Each of the crawler's four legs is a gear case, driven by an axle that ends in a hexagon. This shaft picks up that hexagon and turns the leg's first gear. That makes 480 a year.

Measured outward from the start of the axle's hexagon:
- axle's hexagon, 9.96 mm across flats: 0 to 8.5 mm
- lip seal for a 17 mm shaft: 3.5 to 10.5 mm
- ball bearings 17 × 26 × 5: 12 to 17 mm and 36 to 41 mm, tight on the shaft
- gear with a 13 mm hexagon bore: 45 to 55 mm
- inside of the leg's cover: 56 mm

The leg is centred on the drive unit by a pilot, so this coupling must not centre it too. Torque peaks at 15.5 N m, in both directions, at 25 rpm. The gear pushes sideways with about 790 N. Sewage reaches the seal's outer side, and grit too when the leg is off.

A socket inside the shaft lets the seal run right over the coupling, which keeps the leg short. The hexagon is broached to 10.15 mm across flats, so about 0.2 mm of play lets it drive without centring. The 10.2 mm hole drilled for it is 13 mm deep and runs on 3.5 mm behind the hexagon, as room for the broach's chips.

The wall at the socket's corners is 2.6 mm. The weaker section is the gear's hexagon, 13.03 mm across flats: 15,500 / (0.188 × 13³) = 38 MPa.

I turn the shaft from 420 stainless, which resists sewage and still hardens. The track under the seal is induction-hardened and ground with the journals. It is 0.05 mm thinner than the 17.01 mm bearing seat, so the bearing passes it unmarked.

A 19.5 mm collar from 17 to 36 mm keeps the bearings apart. The shaft ends at 55 mm, 1 mm short of the cover.

CAD program (build123d, mm):

```python
"""Input shaft, about z, which points outward; the axle's hexagon starts at z = 63."""

import math
from functools import cache
from build123d import *

PRESS = 0.03
JOURNAL = 0.01
SEAL_LAND = 0.05
COUPLING_PLAY = 0.15
AXLE_HEX = 10
GEAR_HEX = 13
COUPLING_X = 63
AXLE_END = 71.5
LEG_GEAR_X = 108
LEG_GEAR_W = 10
INPUT_BEARINGS = (75, 99)
LEFT = (1, 0, 0)
REAR = (0, 1, 0)
UP = (0, 0, 1)
DOWN = (0, 0, -1)


def at(x, y, z, way=UP, across=None):
    """A place whose z axis points along way."""
    return Plane((x, y, z), across or (REAR if abs(way[0]) == 1 else LEFT), way).location


def discs(circles, blend=0):
    """Circles (u, v, radius) run together, their waists blended."""
    with BuildSketch() as shape:
        for u, v, radius in circles:
            with Locations((u, v)):
                Circle(radius)
        if blend:
            on_two = lambda p: sum(abs(math.hypot(p.X - u, p.Y - v) - r) < 1e-4 for u, v, r in circles) > 1
            fillet(shape.vertices().filter_by(on_two), blend)
    return shape.sketch


def slab(shape, axis, start, end, mode=Mode.ADD):
    """Extrudes a sketch between two stations of an axis; its coordinates are the other two, in their order."""
    plane, sense = {"x": (Plane.YZ, 1), "y": (Plane.XZ, -1), "z": (Plane.XY, 1)}[axis]
    extrude(plane.offset(sense * start) * shape, end - start, dir=plane.z_dir * sense, mode=mode)


def pocket(shape, axis, start, end):
    slab(shape, axis, start, end, Mode.SUBTRACT)


@cache
def turned(*rows):
    """A solid about z through rows (diameter, z) or (diameter, z, chamfer)."""
    corners, points = [Vector(row[0] / 2, row[1]) for row in rows], []
    for k, (row, here) in enumerate(zip(rows, corners)):
        beside = (corners[k - 1], corners[(k + 1) % len(rows)])
        points += [here + (p - here).normalized() * row[2] for p in beside] if len(row) == 3 else [here]
    with BuildPart() as body:
        with BuildSketch(Plane.XZ):
            Polygon(*points, align=None)
        revolve(axis=Axis.Z)
    return body.part


def bore(places, *rows):
    """Cuts a hole of rows (diameter, depth) down from each place."""
    tool = turned((0, -rows[0][1]), *[(d, -depth) for d, depth in rows], (0, -rows[-1][1]))
    with Locations(*places):
        add(tool, mode=Mode.SUBTRACT)


def hexagon(across_flats):
    with BuildSketch() as shape:
        RegularPolygon(across_flats / 2, 6, major_radius=False)
    return shape.sketch


def hexagon_flats(across_flats, start, end):
    pocket(discs([(0, 0, across_flats)]) - hexagon(across_flats), "z", start, end)


grinding_stock = 0

collar, end, d = (INPUT_BEARINGS[0] + 5, INPUT_BEARINGS[1]), LEG_GEAR_X + LEG_GEAR_W, 17 + JOURNAL + grinding_stock
with BuildPart() as shaft:
    add(turned((0, COUPLING_X + 0.5), (d - SEAL_LAND, COUPLING_X + 0.5, 1), (d - SEAL_LAND, INPUT_BEARINGS[0] - 1), (d, INPUT_BEARINGS[0]), (d, collar[0]),
               (19.5, collar[0]), (19.5, collar[1]), (d, collar[1]), (d, end, 1.8), (0, end)))
    hexagon_flats(GEAR_HEX + PRESS, LEG_GEAR_X, end)
    bore([at(0, 0, COUPLING_X + 0.5, DOWN)], (12, 0), (AXLE_HEX + 0.2, 0.9), (AXLE_HEX + 0.2, 13))
    pocket(hexagon(AXLE_HEX + COUPLING_PLAY), "z", COUPLING_X, AXLE_END + 1.5)

result = shaft.part
```
